This plate carries a wall printer's print head 3 to 5 mm from the wall and must meet a bump before the nozzles do. With x and y from the nozzle block's centre on the plate's rear face, the block is 36 x 60 mm and projects 8.5 mm forward; the print head takes M3 screws at (-24, ±30) and (24, 0), pivots on a 3 mm pin at (24, 30), and is trimmed 0.3° each way by a cam on an M3 screw at (24, -22). An arm's end, at x = 43, has M4 threads at y = -6, 19 and 44 and 3 mm dowels at y = -16 and 54. A housing of 129 x 144 mm inside closes round the rim, held by M3 screws 4 mm forward of the rear face: at x = ±54 on top, at x = -2, 26 and 54 below, and at y = -50 and 34 on the +x side; a priming cap brings 3 mm pins at (-18, 44) and (18, -44) and 10 mm magnets at (0, ±44). The head's 2.5 kg can load the arm joint with 65 N. 200 a year.

The thickness is the nozzle projection plus 1 mm: 9.5 mm. The wall then meets the plate first, and a 1.2 mm bevel helps it ride over small bumps.

The window is 36.8 x 60.8 mm. Trimming by 0.3° moves the farthest nozzle corner sideways by 60 x 0.0052 = 0.31 mm, inside the 0.4 mm gap.

The arm's lower dowel enters a round 3.02 mm hole and places the plate. The upper one enters a slot 4 mm long, so it fixes only the angle, and the 70 mm between them need not be exact. The M4 heads are sunk 6 mm, which leaves them 2 mm below the wall face.

I mill the plate from 6061 aluminium, with window, dowel holes, slot and face threads in one holding, because their relation sets the print's alignment. M3 threads round the rim, for the housing, follow. Guide holes and magnet seats for the priming cap open in the wall face.

The part in CadQuery (millimetres):

```python
"""Head plate: from the nozzle block's centre on the rear face, x to the right as seen from the room, y up, z toward the room. The wall face is at z = -9.5.

CARRIAGE_AT and HEAD_AT are places in the machine, where y points toward the wall and z up; ARM_END and ARM_DOWELS are in the arm's own x (toward the wall) and y (up).
"""

import math
import cadquery as cq

PITCH = {3: 0.5, 4: 0.7, 5: 0.8, 6: 1, 8: 1.25, 10: 1.5}  # ISO 261 coarse
CLEARANCE = {3: 3.4, 4: 4.5, 5: 5.5, 6: 6.6, 8: 9}  # ISO 273 medium
COUNTERBORE = {3: 6.5, 4: 8, 5: 10, 6: 11}  # DIN 974
DRILL_POINT = 118
RUN_OUT = 3  # pitches of core hole under a blind thread


def pair(spacing, middle=0):
    return middle - spacing / 2, middle + spacing / 2


BAR = 40  # width of the machine's frame profile
PLATE = 8
CORNER = 4
INNER_CORNER = 5.5
LEAD_IN = 0.5
BEARING_W = 7
BEARING_RIB = 2
BEARING_PAIR = 2 * BEARING_W + BEARING_RIB
WHEEL_STAND = 18
WHEEL_MID = WHEEL_STAND + BEARING_PAIR / 2
DOWEL_D, DOWEL_SLIP = 3, 3.02  # ISO 2338 m6: pressed into 3 H7, and a slip fit in the other piece
TROLLEY_W = 440
SIDE_X = (TROLLEY_W - BAR) / 2
MAST_X = -SIDE_X
CARRIAGE_Z = 960
CARRIAGE_AT = (MAST_X - WHEEL_MID - PLATE, 0, CARRIAGE_Z)
GUIDE_H = 13
HEAD_AT = (-294, 410, 930)
HEAD_W = 129
HEAD_H = 144
NOSE, NOSE_L, NOSE_PLAY = (36, 60), 8.5, 0.8  # the printhead's nozzle block
HEAD_T, HEAD_BEVEL = NOSE_L + 1, 1.2  # the plate's bevelled face stands 1 proud of the nozzles, and meets the wall first
PRINTHEAD_HOLES = [(-24, -30), (-24, 30), (24, 0)]
DATUM_AT = (24, 30)
CAM_AT = (24, -22)
ARM_END = [(HEAD_AT[1], y) for y in (-36, -11, 14)]
ARM_DOWELS = [(HEAD_AT[1], y) for y in (-46, 24)]
ARM_FACE, ARM_RISE = CARRIAGE_AT[0] - GUIDE_H - PLATE - HEAD_AT[0], CARRIAGE_AT[2] - HEAD_AT[2]
HEAD_PLATE_SCREWS = [(ARM_FACE + PLATE / 2, y + ARM_RISE) for _, y in ARM_END]
DOWEL_HOLE_AT, DOWEL_SLOT_AT = [(ARM_FACE + PLATE / 2, y + ARM_RISE) for _, y in ARM_DOWELS]
DOWEL_SLOT = (DOWEL_SLIP, 4)  # the arm's lower dowel places the plate, and the upper one clocks it in a slot
HOUSING_SCREWS = pair(108)
HEAD_SIDE_SCREWS = (-50, 34)
FLOOR_FIXINGS = (-2, 26, 54)
RIM_THREAD = 8
MAGNET, MAGNETS = (10, 3), [(0, y) for y in pair(88)]
CAP_PINS = [(-18, 44), (18, -44)]  # they enter the head plate before the seal reaches the nozzles
CAP_GUIDE_D, CAP_COUNTERSINK = DOWEL_D + 0.3, 6


def blind_thread(m, depth):
    """A blind threaded hole down from the origin, with its run-out and drill point."""
    core, deep = m - PITCH[m], depth + RUN_OUT * PITCH[m]
    tip = deep + core / 2 / math.tan(math.radians(DRILL_POINT / 2))
    return (
        cq.Workplane("XZ")
        .polyline([(0, 0), (m / 2, 0), (m / 2, -depth), (core / 2, -depth), (core / 2, -deep), (0, -tip)])
        .close()
        .revolve(360, (0, 0, 0), (0, 1, 0))
        .val()
    )


nose_opening = (
    cq.Workplane("XY")
    .rect(NOSE[0] + NOSE_PLAY, NOSE[1] + NOSE_PLAY)
    .extrude(-HEAD_T)
    .edges("|Z")
    .fillet(INNER_CORNER)
)

plate = (
    cq.Workplane("XY")
    .rect(HEAD_W, HEAD_H)
    .extrude(-HEAD_T)
    .edges("|Z")
    .fillet(CORNER / 2)
    .faces("<Z")
    .edges()
    .chamfer(HEAD_BEVEL)
    .cut(nose_opening)
)

# the mouth of the nozzle block's seat
plate = (
    plate.faces(">Z")
    .edges(cq.selectors.BoxSelector((-NOSE[0], -NOSE[1], -0.1), (NOSE[0], NOSE[1], 0.1)))
    .chamfer(LEAD_IN)
)

# holes from the wall face
wall_face = cq.Workplane("XY", origin=(0, 0, -HEAD_T))
plate = (
    plate.copyWorkplane(wall_face)
    .pushPoints(HEAD_PLATE_SCREWS)
    .circle(CLEARANCE[4] / 2)
    .cutBlind(HEAD_T)
    .pushPoints(HEAD_PLATE_SCREWS)
    .circle(COUNTERBORE[4] / 2)
    .cutBlind(6)
    .pushPoints([DOWEL_HOLE_AT])
    .circle(DOWEL_SLIP / 2)
    .cutBlind(HEAD_T)
    .pushPoints([DOWEL_SLOT_AT])
    .slot2D(DOWEL_SLOT[1], DOWEL_SLOT[0], 90)
    .cutBlind(HEAD_T)
    .pushPoints([DATUM_AT])
    .circle(DOWEL_D / 2)
    .cutBlind(HEAD_T)
    .pushPoints([*PRINTHEAD_HOLES, CAM_AT])
    .circle(3 / 2)
    .cutBlind(HEAD_T)
    .pushPoints(MAGNETS)
    .circle((MAGNET[0] + 0.1) / 2)
    .cutBlind(MAGNET[1])
    .pushPoints(CAP_PINS)
    .circle(CAP_GUIDE_D / 2)
    .cutBlind(HEAD_T)
)
countersink = cq.Solid.makeCone(CAP_COUNTERSINK / 2, CAP_GUIDE_D / 2, (CAP_COUNTERSINK - CAP_GUIDE_D) / 2)
plate = plate.cut(wall_face.pushPoints(CAP_PINS).eachpoint(lambda loc: countersink.moved(loc), True))

# threads in the rim: top, right and bottom
thread = blind_thread(3, RIM_THREAD)
for rim, points in [
    (cq.Workplane("ZX", origin=(0, HEAD_H / 2, -PLATE / 2)), [(0, x) for x in HOUSING_SCREWS]),
    (cq.Workplane("YZ", origin=(HEAD_W / 2, 0, -PLATE / 2)), [(y, 0) for y in HEAD_SIDE_SCREWS]),
    (cq.Workplane("XZ", origin=(0, -HEAD_H / 2, -PLATE / 2)), [(x, 0) for x in FLOOR_FIXINGS]),
]:
    plate = plate.cut(rim.pushPoints(points).eachpoint(lambda loc: thread.moved(loc), True))

result = plate
```
